A robot's turret is stopped at each end of its turn by a steel lever that swings on an upright pin in the iron base. This is the pin. Heights are from the machined face the lever rests on.
- Base: blind bore Ø40, 48 mm deep, with a 1 mm lead-in.
- Lever: 30 mm plate, painted, thickness as rolled, bore Ø45. It swings 22° to each side and must stay free, but not lift off.
- Load: 50 kN sideways from the lever when the drive pushes at its peak. The pin must survive a crash that bends the lever.
- The lever is then renewed, so the pin must come out from above.
- Dust and splashes; 150 a year.

The pin is a cantilever. 50 kN at the lever's mid-height, 15 mm above the face, bends the Ø40 section by 750 N m, or about 120 MPa. Turned 42CrMo4 bar carries that with plenty left for a crash.

The shank is ground to Ø40.06 for a press fit and is 46 mm long, so it stops 2 mm short of the bore's floor. The Ø44.7 journal above is wider than the bore's mouth, so its step lands on the base and sets the height. It leaves the lever 0.3 mm of play.

The journal is 31.5 mm tall, which leaves 1.5 mm for paint and rolling tolerance under a Ø56 head, 4 mm thick, that keeps the lever down. The bore is blind, so the pin can't be driven out from below. An M16 thread in the head, 20 mm deep, takes a puller; an M12 would be too weak for this fit. The 0.06 mm of interference grips the shank with at least 90 MPa in its Ø72 iron boss, over about 5500 mm². At a friction of 0.15 that holds the pin with 75 kN, and with up to 100 kN where the base's roof stiffens the boss. An M12 screw bears 49 kN in class 8.8 and 82 kN in 12.9, which can fall 18 kN short. The puller's M16 screw, of class 12.9, bears 152 kN.

CAD program (CadQuery, mm):

```python
"""Stop pin."""

import math
import cadquery as cq

TIGHT = 0.02
STOP_T = 30
STOP_BORE = 45
STOP_SHANK = 40
STOP_SEAT = 48
STOP_ROOM = STOP_T + 1.5  # under the pin's head, for the painted lever as thick as its plate is rolled
CHAMFER = 0.8
TOP = STOP_ROOM + 4

THREAD_D = 16
PITCH = 2
THREAD = 20
DEPTH = THREAD + 3 * PITCH

shank = (
    cq.Workplane("XY", origin=(0, 0, 2 - STOP_SEAT))
    .circle((STOP_SHANK + 3 * TIGHT) / 2)
    .extrude(STOP_SEAT - 2)
    .faces("<Z").edges().chamfer(CHAMFER)
)
body = (
    cq.Workplane("XY")
    .circle((STOP_BORE - 0.3) / 2)
    .extrude(STOP_ROOM)
    .faces("<Z").edges().chamfer(CHAMFER)
)
head = (
    cq.Workplane("XY", origin=(0, 0, STOP_ROOM))
    .circle((STOP_BORE + 11) / 2)
    .extrude(TOP - STOP_ROOM)
    .faces("<Z or >Z").edges().chamfer(CHAMFER)
)

# for a puller, whose 12.9 screw must bear more than the press fit holds
r = THREAD_D / 2
core = (THREAD_D - PITCH) / 2
point = core * math.tan(math.radians(31))
tapped_hole = (
    cq.Workplane("XZ", origin=(0, 0, TOP))
    .polyline([(0, -DEPTH - point), (core, -DEPTH), (core, -THREAD), (r, -THREAD), (r, 1), (0, 1)])
    .close()
    .revolve(360, (0, 0), (0, 1))
)

result = shank.union(body).union(head).cut(tapped_hole)
```
